Between a robot's upper arm and its rolling forearm sits a frame that carries the roll drive. In mm, with x forward along the roll axis and the elbow axis crossing at x 0, z −75: the elbow reducer, 62 across, enters from the left and offers a 38 output face at y 16.5 with eight M5 threads on a 27 circle; a 40 x 52 x 7 bearing ends at y −56 on the right, and cables come in through it; the roll reducer's fixed face, with a 45 pilot and eight M3 threads on a 54 circle, sits at x 57; its motor's bracket slides on a face at x 50, on two M4 screws 38 from the roll axis, 33° and 51° up from the left; two covers screw on at x 70, z ±23 and x −86, z 0; and a 10 mm stop pin, 33 from the elbow axis, reaches 10 into the right face and sweeps 141° between two 10 x 12 buffers. The frame also carries the roll joint's M6 stop stud, on a face at x 67, y −32.5, z −18.8; a cable bracket on an M5 screw at x −41, z −26 and an M4 earth screw at x −60, z −23, both on seats at y −7; and an oval pad at z 39, on two M4 screws at x 60, y ±12. To zero the joints, 3 mm gauge pins enter the left face at x 0, z −112 and the bulkhead at y −36.5, z 30. The elbow sees 37 N m and the roll joint 20 N m; yearly need 1,000.

Two reducers at right angles, 75 mm apart, have to hold their places under 37 N m. One A356 sand casting ties them together: a hollow lug round the elbow axis, and a bulkhead across the roll axis.

The lug is 112 mm wide. The reducer sits in it from the left against a 7 mm wall, where eight M5 screws carry 37 / 0.0135 / 8 = 343 N each. The bearing seat is bored from the right, from a datum hole on the same axis, and the core leaves a way up for the cables.

The bulkhead is 7 mm thick. Its front takes the roll reducer's pilot, and its back is milled open to the side, so that the motor bracket can slide there to tension the belt.

The stop track is 10.5 mm deep and ends in a pocket for each buffer. From the lug only a spine 11 mm thick runs back to the rear cover posts, which leaves the space beside it to motor and cables.

The part in build123d (millimetres):

```python
"""Elbow frame."""

import math
from collections import namedtuple
from functools import cache
from build123d import *

ELBOW_OFFSET = 75
LIMITS = dict(J1=(-160, 160), J2=(-120, 120), J3=(19, 160), J4=(-160, 160), J5=(-120, 120), J6=(-360, 360))
OVERTRAVEL = 2  # from the controller's limit to the stop
DRAFT = 1.2  # on cast and moulded walls
STOCK = 1.5  # on cast faces that are machined
LEAD_IN = 0.4
EDGE_BREAK = 0.4  # on edges that a hand meets
NIP = 0.01  # off the seat of a pressed bearing, N7
PITCH = {2.5: 0.45, 3: 0.5, 4: 0.7, 5: 0.8, 6: 1, 12: 1}
CLEAR = {2.5: 2.9, 3: 3.4, 4: 4.5, 5: 5.5, 6: 6.6, 8: 9}


def polar(radius, angle, centre=(0, 0)):
    return centre[0] + radius * math.cos(math.radians(angle)), centre[1] + radius * math.sin(math.radians(angle))


class Bolts(namedtuple("Bolts", "count m circle start")):
    """A bolt circle."""

    def spots(self, centre=(0, 0)):
        return [polar(self.circle / 2, self.start + 360 * k / self.count, centre) for k in range(self.count)]


Hollow = namedtuple("Hollow", "size ratio pitch flange_d flange_t hub_d hub_t pilot shaft bore reach flange_bolts hub_bolts")
GEAR_4 = Hollow(17, 50, 43, 80, 14, 64, 20, 45, 25, 19, 22.5, Bolts(12, 3, 74, 15), Bolts(8, 3, 54, 22.5))
Cup = namedtuple("Cup", "size ratio pitch d length out_d flange_d bore case_bolts out_bolts pilot", defaults=(0,))
GEAR_3 = Cup(17, 100, 43, 62, 26.5, 38, 0, 8, Bolts(10, 3, 56, 22), Bolts(8, 5, 27, 22.5))
PILOT_DEPTH = 1.5
CORD_DEPTH = {2: 0.25, 3: 0.38}
Gap = namedtuple("Gap", "radius depth mouth tip")
TOOTH_GAP = {2: Gap(0.58, 0.78, 1.55, 0.15), 3: Gap(0.9, 1.17, 2.4, 0.25)}  # 2GT and 3GT grooves, with rounded tips


def pulley_d(pitch, teeth):
    return round(pitch * teeth / math.pi - 2 * CORD_DEPTH[pitch], 2)


Bearing = namedtuple("Bearing", "bore d width")
BEARING_6808 = Bearing(40, 52, 7)
DATUM_D = 5
STOP_PLAY = 0.5  # at each side of a stop in its track
STOP_PIN = 10
J3_STOP_R = 33
J3_STOP_ANGLE = -45
J3_TRACK_DEPTH = 10.5
J3_BUFFER_D, J3_BUFFER_LENGTH, J3_BUFFER_EDGE, J3_BUFFER_LEAD = 10, 12, 2, 0.5  # is met early, and takes the 3.1 J of an overrun at full speed and load in 4 mm, with 2 kN
STOP_D = 9
STOP_M = 6
J4_STOP_R = 37.5
DOG_ANGLE = 30
ZERO_PIN = 3
ZERO_DEPTH = 4
J3_ZERO_R = 37
J4_ZERO = (-36.5, 30)


def track_ends(axis, radius, middle=0, beyond=-STOP_PLAY):
    """The angles of two centres that lie so far beyond a stop at each end of its travel."""
    reach = OVERTRAVEL + math.degrees(beyond / radius)
    return middle + LIMITS[axis][0] - reach, middle + LIMITS[axis][1] + reach


ORIGIN = (0, 0)
Pad = namedtuple("Pad", "length width holes")
ELBOW_PAD = Pad(38, 14, 24)
PAD_T = 4
CHEEK_IN = 43
ARM_COVER_SCREWS = {79: [(43, 39), (-30, 38)], 73: [(36, 177), (-25, 177)]}  # by the height of their posts
J3_SEAT = CHEEK_IN - GEAR_3.length
WEB = 7  # the wall that a reducer's output is screwed to
J3_LUG = (0, -ELBOW_OFFSET)
ELBOW_HALF = 56
ELBOW_HEIGHT = 43
LUG_R, LUG_HALF = 42, 52
LUG_SIDE = [(*J3_LUG, LUG_R), (56, -70, -13), (61, -38, 3), (-30, -38, 3), (-40, -44, -8)]
BULKHEAD_REAR, BULKHEAD_FRONT, FRAME_FRONT, YOKE_FRONT, FRAME_HALF, FRAME_HEIGHT = 50, 57, 67, 75, 41, 36
ELBOW_COVER_SCREWS = {48: [(70, 23), (70, -23)], 45: [(-86, 0)]}
ELBOW_PAD_AT = 60
J4_BRACKET_SCREWS, J4_BRACKET_THREAD = [polar(38, angle) for angle in (33, 51)], 12
SPINE_RIGHT = 7
SPINE_LEFT = 5
ELBOW_BRACKET = (-41, -26)
ELBOW_EARTH = (-60, -23)
J4_STOP, J3_TRACK_FLOOR = polar(-J4_STOP_R, DOG_ANGLE), J3_TRACK_DEPTH - ELBOW_HALF
J3_BUFFER_ANGLES = track_ends("J3", J3_STOP_R, J3_STOP_ANGLE - 90, (STOP_PIN + J3_BUFFER_LENGTH) / 2 - J3_BUFFER_LEAD)
AXES = dict(X=Vector(1, 0, 0), Y=Vector(0, 1, 0), Z=Vector(0, 0, 1))
SLOPE = math.tan(math.radians(DRAFT))


def level(axis, at):
    """The plane across an axis; its u and v are the other two axes in their order."""
    return dict(X=Plane.YZ.offset(at), Y=Plane.XZ.offset(-at), Z=Plane.XY.offset(at))[axis]


def sign(way):
    return 1 if way[0] == "+" else -1


def disc(radius, centre=ORIGIN):
    return [(*centre, radius)]


def oblong(u0, u1, v0, v1, r):
    return [(u1 - r, v0 + r, r), (u1 - r, v1 - r, r), (u0 + r, v1 - r, r), (u0 + r, v0 + r, r)]


def around(centre, size, r):
    return oblong(centre[0] - size[0] / 2, centre[0] + size[0] / 2, centre[1] - size[1] / 2, centre[1] + size[1] / 2, r)


def grown(circles, by):
    return [(u, v, r + by) for u, v, r in circles]


def swung(circles, angle, centre):
    """An outline or a row of spots, turned about its origin and set down at centre."""
    return [(*polar(math.hypot(u, v), math.degrees(math.atan2(v, u)) + angle, centre), *rest) for u, v, *rest in circles]


def corners(circles):
    """For each circle of an outline: centre, radius, the angle at which the outline meets it, and the angle it turns through."""
    normals = []
    for (u0, v0, r0), (u1, v1, r1) in zip(circles, circles[1:] + circles[:1]):
        normals.append(math.degrees(math.atan2(v1 - v0, u1 - u0) - math.acos((r0 - r1) / math.hypot(u1 - u0, v1 - v0))))
    return [((u, v), r, a, (b - a) % 360 if r > 0 else -((a - b) % 360)) for (u, v, r), a, b in zip(circles, normals[-1:] + normals, normals)]


def outline(circles):
    if len(circles) == 1:
        return Face(Wire.make_circle(circles[0][2], Plane(origin=circles[0][:2])))
    arcs = [[polar(r, start + turn * t, centre) for t in (0, 0.5, 1)] for centre, r, start, turn in corners(circles)]
    edges = []
    for arc, following in zip(arcs, arcs[1:] + arcs[:1]):
        edges += [Edge.make_three_point_arc(*arc), Edge.make_line(arc[2], following[0])]
    return Face(Wire(edges))


def prism(axis, circles, start, end):
    return Solid.extrude(level(axis, start) * outline(circles), AXES[axis] * (end - start))


def drafted(axis, circles, start, end, parting=0, slope=SLOPE):
    """A prism that has its full outline at the parting and tapers away from it."""
    stations = sorted({start, end, min(max(parting, min(start, end)), max(start, end))})
    if len(circles) == 1:
        rim = [(circles[0][2] - slope * abs(h - parting), h) for h in stations]
        return turned(axis, [(0, stations[0]), *rim, (0, stations[-1])], circles[0][:2])
    return Solid.make_loft([(level(axis, h) * outline(grown(circles, -slope * abs(h - parting)))).outer_wire() for h in stations], ruled=True)


def turned(axis, profile, centre=ORIGIN):
    """A profile of (radius, height) revolved about a line along the axis."""
    points = [level(axis, h).from_local_coords((centre[0], centre[1] - r)) for r, h in profile]
    return Solid.revolve(Face(Wire.make_polygon(points)), 360, Axis(level(axis, 0).from_local_coords(centre), AXES[axis]))


def tube(bore, d, start, end, axis="Z", centre=ORIGIN):
    return turned(axis, [(bore / 2, start), (d / 2, start), (d / 2, end), (bore / 2, end)], centre)


def softened(solid, axis, radius, ends=(0, -1)):
    """The solid with the edges of its end faces rounded."""
    faces = solid.faces().sort_by(Axis((0, 0, 0), AXES[axis]))
    return solid.fillet(radius, [edge for end in ends for edge in faces[end].edges()])


Flat = namedtuple("Flat", "name way top floor u0 u1 v0 v1")
Pocket = namedtuple("Pocket", "name way top floor circles rim_only", defaults=(False,))
Bore = namedtuple("Bore", "name way top floor spots d cored mouth", defaults=(0, None))  # one with a mouth is a fit, with a lead-in there
Spigot = namedtuple("Spigot", "name way top floor spot d clear")
Groove = namedtuple("Groove", "name way top floor spot radius width start end")
Gland = namedtuple("Gland", "name way top floor spot d width")  # a ring groove in a face, d across its outer wall
BackFace = namedtuple("BackFace", "name way top floor spots d entry")  # cut by a disc cutter that comes from entry times each spot
Recess = namedtuple("Recess", "name way top floor spots d")  # a groove inside a bore
Break = namedtuple("Break", "name way top floor circles within")  # a chamfer round the face at top, or only within some outlines
Teeth = namedtuple("Teeth", "name way top floor pitch count")
Drill = namedtuple("Drill", "name way top floor spots d")
Ream = namedtuple("Ream", "name way top floor spots d")
Tap = namedtuple("Tap", "name way top floor spots d")


def toothed(pitch, count):
    """The outline of a timing pulley: a tip, a groove and a tip for each gap."""
    gap, rim = TOOTH_GAP[pitch], pulley_d(pitch, count) / 2
    lip = math.degrees(gap.mouth / 2 / (rim - gap.tip))
    form = [(*polar(rim - gap.tip, -lip), gap.tip), (rim - gap.depth + gap.radius, 0, -gap.radius), (*polar(rim - gap.tip, lip), gap.tip)]
    return [circle for k in range(count) for circle in swung(form, 360 * k / count, ORIGIN)]


def hole_depth(cut):
    """How far the drill's full diameter goes past the floor."""
    return {Drill: 0, Ream: 1, Tap: 2.5 * PITCH.get(cut.d, 0)}[type(cut)]


def drill_d(cut):
    return {Drill: cut.d, Ream: round(cut.d - 0.2, 1), Tap: cut.d - PITCH.get(cut.d, 0)}[type(cut)]


def removed(cut):
    """The solids that a machined feature takes away."""
    axis, out, top, floor = cut.way[1], sign(cut.way), cut.top, cut.floor
    if isinstance(cut, Flat):
        rim = Wire.make_polygon([(cut.u0, cut.v0), (cut.u1, cut.v0), (cut.u1, cut.v1), (cut.u0, cut.v1)])
        return [Solid.extrude(level(axis, floor) * Face(rim), AXES[axis] * (top - floor))]
    if isinstance(cut, Pocket):
        return [prism(axis, cut.circles, floor, top)]
    if isinstance(cut, Break):
        end = top + math.copysign(1, floor - top)
        rim = prism(axis, grown(cut.circles, 1), top, end) - drafted(axis, grown(cut.circles, 1 - EDGE_BREAK), top, end, end, 1)
        return [rim & prism(axis, stretch, top - 2, top + 2) for stretch in cut.within] or [rim]
    if isinstance(cut, Teeth):
        return [prism(axis, disc(pulley_d(cut.pitch, cut.count) / 2 + 1), floor, top) - prism(axis, toothed(cut.pitch, cut.count), floor, top)]
    if isinstance(cut, Groove):
        arc = [[polar(cut.radius + side * cut.width / 2, a, cut.spot) for a in (cut.start, (cut.start + cut.end) / 2, cut.end)] for side in (1, -1)]
        tips = [polar(cut.width / 2, a + turn, polar(cut.radius, a, cut.spot)) for a, turn in ((cut.start, -90), (cut.end, 90))]
        rim = Wire([Edge.make_three_point_arc(*p) for p in (arc[0], (arc[0][2], tips[1], arc[1][2]), arc[1][::-1], (arc[1][0], tips[0], arc[0][0]))])
        return [Solid.extrude(level(axis, floor) * Face(rim), AXES[axis] * (top - floor))]
    r = cut.d / 2
    if isinstance(cut, (BackFace, Recess)):
        return [prism(axis, disc(r, spot), floor, top) for spot in cut.spots]
    if isinstance(cut, Gland):
        return [tube(cut.d - 2 * cut.width, cut.d, floor, top, axis, cut.spot)]
    if isinstance(cut, Spigot):
        return [turned(axis, [(r, floor), (cut.clear / 2, floor), (cut.clear / 2, top), (r - LEAD_IN, top), (r, top - out * LEAD_IN)], cut.spot)]
    if isinstance(cut, Bore):
        profile = [(0, floor), (r, floor), (r, top), (0, top)]
        if cut.mouth is not None:
            profile = [(0, floor), (r, floor), (r, cut.mouth - out * LEAD_IN), (r + LEAD_IN, cut.mouth), (0, cut.mouth)]
    else:
        core, end = drill_d(cut) / 2, floor - out * hole_depth(cut)
        step = [(core, end), (core, floor)] if core < r else []
        profile = [(0, end - out * core * math.tan(math.radians(20))), *step, (r, floor), (r, top), (0, top)]
    return [turned(axis, profile, spot) for spot in cut.spots]


def machine(cuts):
    for cut in cuts:
        add(removed(cut), mode=Mode.SUBTRACT)


def pair(centre, du, dv):
    return [(centre[0] - du, centre[1] - dv), (centre[0] + du, centre[1] + dv)]


def gear_room(gear, centre, seat, mouth):
    """The cast hollow that takes a reducer."""
    return turned("Y", [(0, seat + 3), (gear.d / 2 - 3, seat + 3), (gear.d / 2 - 0.5, seat + 5.5), (gear.d / 2 + 1, mouth + 2), (0, mouth + 2)], centre)


def pivot_cuts(gear, centre, seat, half):
    """Reducer seat on the left and bearing seat on the right of the shoulder's head or the elbow's lug."""
    u, v = centre
    return [
        Flat("left face", "+Y", half + STOCK, half, u - 48, u + 48, v - 48, v + 48),
        Bore("room for the reducer", "+Y", half, seat + PILOT_DEPTH, [centre], gear.d + 5),
        Bore("output pilot", "+Y", seat + PILOT_DEPTH, seat, [centre], gear.out_d, 0, seat + PILOT_DEPTH),
        Drill("output screws", "+Y", seat, seat - WEB - 2, gear.out_bolts.spots(centre), CLEAR[5]),
        Ream("datum hole", "+Y", seat, seat - WEB - 3, [centre], DATUM_D),
        Flat("right face", "-Y", -half - STOCK, -half, u - 48, u + 48, v - 48, v + 48),
        Bore("loom way", "-Y", -half, -half + 16, [centre], BEARING_6808.d - 4, 40),
        Bore("bearing seat", "-Y", -half, -half + BEARING_6808.width, [centre], BEARING_6808.d - NIP, 46, -half),
        Bore("seat of the output screws", "-Y", seat - WEB - 3, seat - WEB, [centre], gear.out_bolts.circle + 10),
    ]


def post_cuts(way, posts=ARM_COVER_SCREWS):
    out = sign(way)
    return [cut for height, spots in posts.items() for cut in (
        Bore("cover posts", way, out * (height + STOCK), out * height, spots, 12),
        Tap("cover", way, out * height, out * (height - 7), spots, 3))]


@cache
def elbow_frame_form():
    yoke = oblong(BULKHEAD_REAR - 2, YOKE_FRONT, -FRAME_HEIGHT - 2, FRAME_HEIGHT, 3)
    spine = [(-20, -35, 3), (-36, -27, 7), (-62, -12, -6), (*ELBOW_COVER_SCREWS[45][0], 8), (-68, -22, 6)]
    with BuildPart() as form:
        add(softened(drafted("Y", grown(LUG_SIDE, -0.3), -LUG_HALF, LUG_HALF), "Y", 1.5))
        add(drafted("Y", disc(LUG_R, J3_LUG), -ELBOW_HALF - STOCK, ELBOW_HALF + STOCK))
        add(drafted("Y", yoke, -FRAME_HALF, FRAME_HALF))
        add(drafted("Y", spine, -SPINE_RIGHT + 1, SPINE_LEFT))
        add([drafted("Y", disc(6, spot), -SPINE_RIGHT - STOCK, SPINE_LEFT) for spot in (ELBOW_BRACKET, ELBOW_EARTH)])
        add(drafted("Y", oblong(ELBOW_PAD_AT - 7, ELBOW_PAD_AT + 7, 30, ELBOW_HEIGHT - PAD_T + STOCK, 2), -18, 18))
        add([drafted("Y", disc(5.3, spot), -height - STOCK, height + STOCK) for height, spots in ELBOW_COVER_SCREWS.items() for spot in spots])
        add(gear_room(GEAR_3, J3_LUG, J3_SEAT, ELBOW_HALF), mode=Mode.SUBTRACT)
    return form.part


@cache
def elbow_frame_core():
    with BuildPart() as core:
        add(softened(prism("Y", [(*J3_LUG, LUG_R - 5.5), (33, -45, 5)], J3_TRACK_FLOOR + 3.5, J3_SEAT - WEB - STOCK), "Y", 3))
        add(prism("Y", disc(22, J3_LUG), -ELBOW_HALF - 5, -35))
        add(prism("Z", oblong(-25, 22, -41, -1, 8), -65, -25))
    return core.part


ELBOW_FRAME_CUTS = [  # seats and holes
    *pivot_cuts(GEAR_3, J3_LUG, J3_SEAT, ELBOW_HALF),
    *[Pocket("pocket of a J3 buffer", "-Y", -ELBOW_HALF, J3_TRACK_FLOOR, swung(around((J3_STOP_R, 0), (J3_BUFFER_D + 2 * STOP_PLAY, J3_BUFFER_LENGTH), J3_BUFFER_EDGE + 0.3), angle, J3_LUG))
      for angle in J3_BUFFER_ANGLES],
    Groove("J3 stop track", "-Y", -ELBOW_HALF, J3_TRACK_FLOOR, J3_LUG, J3_STOP_R, STOP_PIN + 2 * STOP_PLAY, *track_ends("J3", J3_STOP_R, J3_STOP_ANGLE - 90, STOP_PIN - 2)),
    Ream("J3 zero hole", "+Y", ELBOW_HALF, ELBOW_HALF - ZERO_DEPTH, [(0, -ELBOW_OFFSET - J3_ZERO_R)], ZERO_PIN),
    *post_cuts("+Y", ELBOW_COVER_SCREWS),
    *post_cuts("-Y", ELBOW_COVER_SCREWS),
    *[Pocket("back of the bulkhead", way, sign(way) * FRAME_HALF, 0, oblong(BULKHEAD_REAR - 18, BULKHEAD_REAR, -34.5, 46, 6.5), rim_only=True) for way in ("+Y", "-Y")],
    Bore("seats of bracket and earth", "-Y", -SPINE_RIGHT - STOCK, -SPINE_RIGHT, [ELBOW_BRACKET, ELBOW_EARTH], 12),
    Tap("earth", "-Y", -SPINE_RIGHT, -SPINE_RIGHT + 7, [ELBOW_EARTH], 4),
    Tap("bracket", "-Y", -SPINE_RIGHT, -SPINE_RIGHT + 8, [ELBOW_BRACKET], 5),
    Bore("front face", "+X", YOKE_FRONT + 4, FRAME_FRONT, [ORIGIN], 2 * (J4_STOP_R + STOP_PLAY) + STOP_D),
    *[Pocket("flanks of the cover posts", "+X", YOKE_FRONT + 4, FRAME_FRONT, around(ORIGIN, size, 6.5), rim_only=True) for size in ((100, 34), (58, 96))],
    Tap("J4 stop", "+X", FRAME_FRONT, FRAME_FRONT - 10, [J4_STOP], STOP_M),
    Bore("room for the J4 reducer", "+X", FRAME_FRONT, BULKHEAD_FRONT, [ORIGIN], GEAR_4.hub_d + 2),
    Bore("J4 pilot", "+X", BULKHEAD_FRONT, BULKHEAD_REAR - 3, [ORIGIN], GEAR_4.pilot, 0, BULKHEAD_FRONT),
    Drill("J4 screws", "+X", BULKHEAD_FRONT, BULKHEAD_REAR - 3, GEAR_4.hub_bolts.spots(), CLEAR[3]),
    Bore("ways for the tap", "+X", FRAME_FRONT, BULKHEAD_REAR + J4_BRACKET_THREAD, J4_BRACKET_SCREWS, 5),
    Tap("motor bracket", "+X", BULKHEAD_REAR + J4_BRACKET_THREAD, BULKHEAD_REAR - 2, J4_BRACKET_SCREWS, 4),
    Bore("way for the reamer", "+X", YOKE_FRONT, BULKHEAD_REAR + 12, [J4_ZERO], 5),
    Ream("J4 zero hole", "+X", BULKHEAD_REAR + 12, BULKHEAD_REAR - 1, [J4_ZERO], ZERO_PIN),
    Flat("seat of the oval pad", "+Z", ELBOW_HEIGHT, ELBOW_HEIGHT - PAD_T, ELBOW_PAD_AT - 10, ELBOW_PAD_AT + 10, -20, 20),
    Tap("oval pad", "+Z", ELBOW_HEIGHT - PAD_T, ELBOW_HEIGHT - PAD_T - 7, pair((ELBOW_PAD_AT, 0), 0, ELBOW_PAD.holes / 2), 4),
]

with BuildPart() as frame:
    add(elbow_frame_form())
    add(elbow_frame_core(), mode=Mode.SUBTRACT)
    machine(ELBOW_FRAME_CUTS)

result = frame.part
```
